This is the beam between a drone's body and one rotor. Distances run from its inner end.
- The inner end sits 32 mm deep in a 22.1 mm clamp. The outer end, at 367 mm, is bonded 23 mm deep into another 22.1 mm seat.
- A 3 mm spring pin at each end keeps the rotor upright: on top at 10 mm, underneath at 357 mm.
- The rotor's axis stands 45 mm beyond the outer end and pulls up with 54 N at most.
- A power pair and a signal pair run inside, through bushes of 10 mm bore.
- Every gram counts, and the rotor should rise less than 5 mm at full thrust.
- It travels in a van and will get knocked.

The worst section is the clamp's mouth. The rotor pulls 380 mm beyond it, so 54 N gives 20.5 N m. A 22 mm tube with a 1 mm wall has a modulus of 331 mm³, which makes 62 MPa. The rotor rises 54 × 380³ / (3 × 71,000 × 3,645) = 3.8 mm, inside the limit.

Thrust alone would allow a softer alloy. I take drawn 7075-T6 for its higher yield, which helps a thin wall survive knocks. The tube weighs about 68 g; a 2 mm wall would nearly double that. The 20 mm bore leaves the cables plenty of room.

It is sawn to 367 mm. Both 3 mm holes go through one wall only, on opposite sides, and are drilled in one jig, because any twist between them would lean the rotor. Both lie inside their seats, away from the section that bends most.

The model, in build123d:

```python
"""Arm tube."""

from build123d import *

ROTOR_R = 600
PIVOT_R = 182
TUBE_START = 6
TUBE_D = 22
TUBE_WALL = 1
CLOCK_IN, CLOCK_PIN = 10, (3, 6)  # a spring pin near each end keeps the rotor upright
POD_SEAT_END = -45
TUBE_L = ROTOR_R + POD_SEAT_END - PIVOT_R - TUBE_START
UP = (Align.CENTER, Align.CENTER, Align.MIN)
CUT = Mode.SUBTRACT
X = Vector(1, 0, 0)


def facing(at, way):
    """A place whose z points that way."""
    return Plane(origin=at, z_dir=way).location


def rod(d, z0, z1, mode=Mode.ADD):
    with Locations((0, 0, z0)):
        Cylinder(d / 2, z1 - z0, align=UP, mode=mode)


def sleeve(outside, inside, length):
    with BuildPart() as piece:
        rod(outside, 0, length)
        rod(inside, 0, length, CUT)
    return piece.part


TUBE_CLOCKS = [(1, CLOCK_IN), (-1, TUBE_L - CLOCK_IN)]  # side and place: on top at the socket, underneath at the pod

with BuildPart() as tube:
    add(sleeve(TUBE_D, TUBE_D - 2 * TUBE_WALL, TUBE_L))
    with Locations(*[facing((0, 0, z), side * X) for side, z in TUBE_CLOCKS]):
        rod(CLOCK_PIN[0], 0, TUBE_D, CUT)

result = tube.part
```
